A mobile robot charges by standing over a station that raises two sprung shoes from below. This part is one of the two poles they press on.

Requirements, measured from the midpoint between its two mounting threads:
- It lies under an insulating block that ends 26 mm ahead and 26 mm behind. The block's M4 threads are 15 mm ahead and 15 mm behind.
- The shoe may touch anywhere in a field 30 mm wide and 50 mm long about the midpoint, and slides a little as the robot settles.
- The charge lead ends in an M4 lug, 38 mm ahead, above the part.
- It carries 18 A, on a floor that is mopped with disinfectant.
- The other pole's midpoint is 64 mm to the side; at least 20 mm must stay free between the two.
- 60 are needed a year.

The shoe needs a smooth face that stays conductive when wet, so I use brass C260 with 8 µm of nickel. The part is flat and can be laser cut; a tumble takes off the burrs before plating.

It is 36 mm wide, which covers the 30 mm field and leaves 28 mm to the other pole. At 79 mm long it runs past the block's edge, so the lug and its nut sit in the open, away from the shoe.

All three M4 holes are countersunk from below. Their heads lie flush, and the shoe meets nothing that could catch it. The countersinks go 2.3 mm deep, and the 4.76 mm plate leaves as much again under the heads. Current does not set the thickness: even at the lug's hole about 145 mm² remains, or 0.12 A/mm².

The model, in CadQuery:

```python
"""Charge contact."""

import cadquery as cq

PLATE = 4.76
CLEAR = {3: 3.4, 4: 4.5, 5: 5.5, 6: 6.6, 8: 9, 12: 13}
CONTACT_SCREWS = (-15, 15)
TERMINAL = 38


def sunk(body, points, d):
    """Countersunk holes for ISO 10642 heads that lie flush."""
    top = 1.12 * d + 0.05
    return body.pushPoints(points).cskHole(CLEAR[d], 2 * top, 90)


contact = (
    cq.Workplane("XY")
    .moveTo(0, (TERMINAL + 13 - 28) / 2)
    .rect(36, TERMINAL + 13 + 28)
    .extrude(PLATE)
    .edges("|Z")
    .fillet(5)
)
# The screw heads sit in the face at z = 0.
contact = sunk(
    contact.copyWorkplane(cq.Workplane("back")),
    [(0, y) for y in (*CONTACT_SCREWS, TERMINAL)],
    4,
)

result = contact
```
